- One of two charging contacts on a robot's tail. A dock presses a sprung pad, 20 mm square, against it.
- Supply: 48 V, 6 A.
- The robot may stand 50 mm off to either side and 10 mm high or low.
- It sits on a 6 mm plastic block, in a pocket that will be cut to suit, 1.5 mm deep at most. Holes of 5.5 mm pass through the block 45 mm to each side of the plate's centre. The lead ends behind the block in an M5 ring terminal.
- The second contact's centre is 55 mm above or below; the two must not touch.
- Screw heads, 5.7 mm across, stand 76.5 mm to each side of the centre. One more is 30 mm below the lower plate's centre.
- Outdoors, wiped by the pad at every docking.
- 200 a year.

The pad's scatter sets the size. Sideways it needs 50 + 10 = 60 mm from the centre, and the plate gives 71. In height it needs 10 + 10 = 20 mm, and the plate gives 25. At 142 × 50 mm it leaves 5 mm between the two live plates and more than 2 mm to the nearest screw head.

Copper carries 6 A without noticeable heat, and wear from the pad exposes only more copper, since there is no plating to rub through.

The plate is 3 mm thick. Half sits in the pocket, which locates it, and half stands proud, so the pad meets copper and not plastic. It is laser-cut and tumbled, with 3 mm corner radii.

Two holes reamed to 5 mm take clinch studs that finish flush, so the pad slides over a flat face. One stud also holds the ring terminal.

The part in build123d (millimetres):

```python
"""Contact plate."""

from functools import cache
from build123d import *

UP = (0, 0, 1)


def grid(xs, ys):
    return [(x, y) for x in xs for y in ys]


def both(*values):
    return [s * v for v in values for s in (-1, 1)]


CONTACT_W = 142
CONTACT_H = 50
CONTACT_T = 3
CONTACT_Z = (206, 261)
STUDS = grid(both(45), CONTACT_Z)


def section(*corners):
    """Half section for a revolve about z: (radius, z) or (radius, z, chamfer)."""
    points = []
    for k, (r, z, *edge) in enumerate(corners):
        here = Vector(r, z)
        beside = [Vector(*corners[j % len(corners)][:2]) for j in (k - 1, k + 1)]
        points += [here + (p - here).normalized() * edge[0] for p in beside] if edge else [here]
    return Face(Wire.make_polygon([(p.X, 0, p.Y) for p in points]))


def outline(plane, *corners):
    """Closed outline on a plane: (u, v) or (u, v, radius)."""
    with BuildSketch() as sketch:
        with BuildLine():
            Polyline(*[c[:2] for c in corners], close=True)
        make_face()
        for u, v, *radius in corners:
            if radius:
                fillet(sketch.vertices().sort_by_distance((u, v, 0))[0], radius[0])
    face = sketch.sketch.face()
    return plane * (face if face.normal_at().Z > 0 else -face)


def pad(plane, u0, u1, v0, v1, radius=0):
    return outline(plane, *[(u, v, radius) if radius else (u, v) for u, v in ((u0, v0), (u1, v0), (u1, v1), (u0, v1))])


def aim(points, way):
    """A place at each point whose -z points along the way: where a screw or a drill goes in."""
    return [Plane(p, z_dir=-Vector(way)).location for p in points]


def drill(points, way, d, depth, lead=0, tip=False):
    """Holes from these points; lead: a 90 degree countersink that deep; tip: the drill's point stays."""
    mouth = [(d / 2 + lead, 0), (d / 2, -lead)] if lead else [(d / 2, 0)]
    hole = Solid.revolve(section((0, 0), *mouth, (d / 2, -depth), (0, -depth - 0.3 * d * tip)), 360, Axis.Z)
    add([place * hole for place in aim(points, way)], mode=Mode.SUBTRACT)


@cache
def make_contact_plate():
    with BuildPart() as part:
        extrude(pad(Plane.XY, -CONTACT_W / 2, CONTACT_W / 2, -CONTACT_H / 2, CONTACT_H / 2, 3), CONTACT_T)
        drill([(y, 0, 0) for y in {y for y, _ in STUDS}], UP, 5, CONTACT_T)
    return part.part


result = make_contact_plate()
```
